This piece keeps a small DC motor pushed forward into the neck of its gearbox, and must come off by hand for a motor change.

- Datum: motor axis and front face; distances run backward.
- Two hooks stand on flats 8.6 mm either side of the axis. Their catch faces are at 5.3. Each hook is 5 mm wide and 2.9 long with its barb, with 1.2 mm of height under the barb.
- The neck ends at 11.4.
- The motor's back is at 25, with a 9.6 mm boss to 26.8. The 2 mm shaft turns in it and sticks out to 28.6.
- The motor is 15.1 mm across its flats, which face the hooks' sides, and the cap at its back has edges rounded to 1.4. On one side a brush holder stands 9.2 mm off the axis and reaches back to 24.2. It carries two live solder tabs at 21.8, whose 1.2 mm holes are 11 mm apart and must stay free.
- Wanted push on the motor: about 8 N, in spite of size scatter.
- 1,000,000 a year, used indoors.

The strap crosses two live tabs, so it must insulate. It must also stretch, or small errors in motor and hooks would swing the force widely. Soft PVC sheet of 90 Shore A does both, and the push depends on that hardness. At 1 mm thick it slips under the barbs, and one stroke of a steel-rule die cuts it flat.

The strip is 60.9 mm long, a little shorter than its way round the motor. It is drawn 0.8 mm into each hook and 0.4 mm at the back. The resulting 8 N is an estimate to be tested. Each leg carries half: 4 N / 7.6 mm² = 0.5 MPa, and beside the windows, where it is weakest, 4 N / 4.6 mm² = 0.9 MPa.

The strip is 7.6 mm wide, which leaves both solder holes open. Its ends widen to 10 mm round windows of 3.8 × 5.4 mm, so 2.3 mm remains on either side of a hook. A round pad rests on the motor's boss, with a 5 mm hole for the turning shaft. Both ends are alike, so it fits either way round.

CAD program (CadQuery, mm):

```python
"""Motor strap. A flat strip with both ends alike, drawn bent round the motor but not yet stretched, so it overlaps the hooks and the motor's back.
The origin is on the motor's axis at its front face; backward is -Z, and the brush holder is on +X.
BULKHEAD_X (that front face), HOOK_X and NECK_END_X are counted backward from the gearbox's output axis."""

from math import atan2, degrees, dist, tan
import cadquery as cq

BASE_DEPTH = 8.6
BULKHEAD_X = 25.6
NECK_END_X = 37
NECK_FLAT = BASE_DEPTH
HOOK_X = 30.9
MOTOR_D = 20.1
MOTOR_LENGTH = 25
CAP_BOSS_LENGTH = 1.8
STRAP_THICK, STRAP_WIDTH, STRAP_PAD_D, STRAP_HOLE_D = 1, 7.6, 14.5, 5
STRAP_END_WIDTH, STRAP_END_LENGTH, STRAP_TIP = 10, 8.8, 2.5
STRAP_WINDOW_LENGTH, STRAP_WINDOW_WIDTH = 3.8, 5.4
STRAP_CAP_X, STRAP_CAP_BEND_R = -7.3, 2.8  # taut over the cap's corner
STRAP_HOLDER_X, STRAP_HOLDER_BEND_R = 9.5, 4.6  # and over the brush holder
STRAP_HOOK_STRETCH, STRAP_BACK_STRETCH = 0.8, 0.4  # drawn this far into each hook and into the motor's back: it holds the motor forward with about 8 N

STRAP_WINDOW_Z = BULKHEAD_X - HOOK_X - STRAP_HOOK_STRETCH
STRAP_BACK_Z = STRAP_BACK_STRETCH - MOTOR_LENGTH - CAP_BOSS_LENGTH
STRAP_TIP_Z = STRAP_WINDOW_Z + STRAP_TIP
STRAP_PATH = [(-NECK_FLAT, STRAP_TIP_Z), (-NECK_FLAT, BULKHEAD_X - NECK_END_X), (STRAP_CAP_X, STRAP_BACK_Z), (STRAP_HOLDER_X, STRAP_BACK_Z), (NECK_FLAT, STRAP_TIP_Z)]
STRAP_RADII = [STRAP_CAP_BEND_R, STRAP_CAP_BEND_R, STRAP_HOLDER_BEND_R]


def strap_unrolled():
    """The flat strip's length, the x at which its middle lies on the motor's back, and each bend as (its middle from the strip's, angle, radius)."""
    legs = list(zip(STRAP_PATH, STRAP_PATH[1:]))
    headings = [atan2(b[1] - a[1], b[0] - a[0]) for a, b in legs]
    length, bends, leg_starts = 0, [], []
    for leg, before, after, r in zip(legs, headings, headings[1:], STRAP_RADII):
        turn = after - before
        setback, allowance = r * tan(turn / 2), turn * (r + STRAP_THICK / 2)
        leg_starts.append(length)
        length += dist(*leg) - setback
        bends.append((length + allowance / 2, degrees(turn), r))
        length += allowance - setback
    length += dist(*legs[-1])
    middle_x = STRAP_CAP_X + length / 2 - leg_starts[-1]
    return length, middle_x, [(at - length / 2, angle, r) for at, angle, r in bends]


def strap_side_view(out):
    """All that lies within the strap's inner face (out = 0) or its outer face."""
    view = cq.Wire.makePolygon([cq.Vector(x, 0, z) for x, z in STRAP_PATH], close=True)
    for (x, z), r in zip(STRAP_PATH[1:], STRAP_RADII):
        corner = cq.Workplane(obj=view).vertices(cq.selectors.NearestToPointSelector((x, 0, z)))
        view = view.fillet2D(r, corner.vals())
    if out:
        view = view.offset2D(out, "intersection")[0]
    return cq.Workplane("XZ").add(view).toPending().extrude(STRAP_PAD_D, both=True)


_, middle_x, _ = strap_unrolled()
strap = (
    cq.Workplane("XY", origin=(0, 0, STRAP_TIP_Z))
    .rect(2 * MOTOR_D, STRAP_WIDTH)
    .extrude(-2 * MOTOR_LENGTH)
    .moveTo(middle_x, 0)
    .circle(STRAP_PAD_D / 2)
    .extrude(-2 * MOTOR_LENGTH)
    .moveTo(middle_x, 0)
    .circle(STRAP_HOLE_D / 2)
    .cutBlind(-2 * MOTOR_LENGTH)
)
ends = (
    cq.Workplane("XY")
    .box(2 * MOTOR_D, STRAP_END_WIDTH, STRAP_END_LENGTH)
    .edges("|X")
    .fillet(STRAP_THICK)
    .translate((0, 0, STRAP_TIP_Z - STRAP_END_LENGTH / 2))
)
windows = (
    cq.Workplane("XY")
    .box(2 * MOTOR_D, STRAP_WINDOW_WIDTH, STRAP_WINDOW_LENGTH)
    .edges("|X")
    .fillet(STRAP_THICK / 2)
    .translate((0, 0, STRAP_WINDOW_Z - STRAP_WINDOW_LENGTH / 2))
)

result = (
    strap.union(ends)
    .cut(windows)
    .intersect(strap_side_view(STRAP_THICK))
    .cut(strap_side_view(0))
)
```
